The electrics box at the rear of a mower needs a lower edge member between the two rear posts of the frame.

- The posts are 30 mm square tubes leaning 5 degrees, with 820 mm between their inner faces. The member leans with them, flush with their front and rear faces.
- The box's 2 mm steel floor is welded to its front face.
- Two 30 mm square uprights stand on its ends, and three 5 mm tabs for the control panel are welded to its top.
- The box holds 17 kg of electrics. Half of that rests here, and a 3 g bump makes it 250 N, spread along the length.
- Rain and mud outside.
- 300 a year.

The posts and uprights set the depth: a 30 mm square tube lies flush with both and gives the uprights a full seat. S235 welds to all its neighbours.

Taken as a beam on two ends, it bends with 250 × 0.82 / 8 = 26 N m. The tube with 2 mm walls has a section modulus of about 1,800 mm³, so the stress is 14 MPa. Strength therefore does not decide the wall; 2 mm matches the floor and posts that are welded to it.

The ends are sawn square at 820 mm, because the tube turns with the posts and meets their flat inner faces at a right angle. It needs no holes, as everything on it is welded. A folded sheet edge would save some mass, but would give the uprights no closed section to stand on.

CAD program (CadQuery, mm):

```python
"""Rim tube."""

import cadquery as cq

TUBE, TUBE_WALL, TUBE_CORNER = 30, 2, 4  # square tubes
FRAME_X = 440
INNER_X = FRAME_X - TUBE
BOX_X = INNER_X


def square_bar(size, length, corner):
    """A square bar along x with rounded corners."""
    return cq.Workplane("YZ").rect(size, size).extrude(length).edges("|X").fillet(corner)


def square_tube(size, length):
    """A tube along x, from 0 to length."""
    wall = TUBE_WALL
    bore = square_bar(size - 2 * wall, length, TUBE_CORNER - wall)
    return square_bar(size, length, TUBE_CORNER).cut(bore)


size = TUBE
length = 2 * BOX_X

result = square_tube(size, length)
```
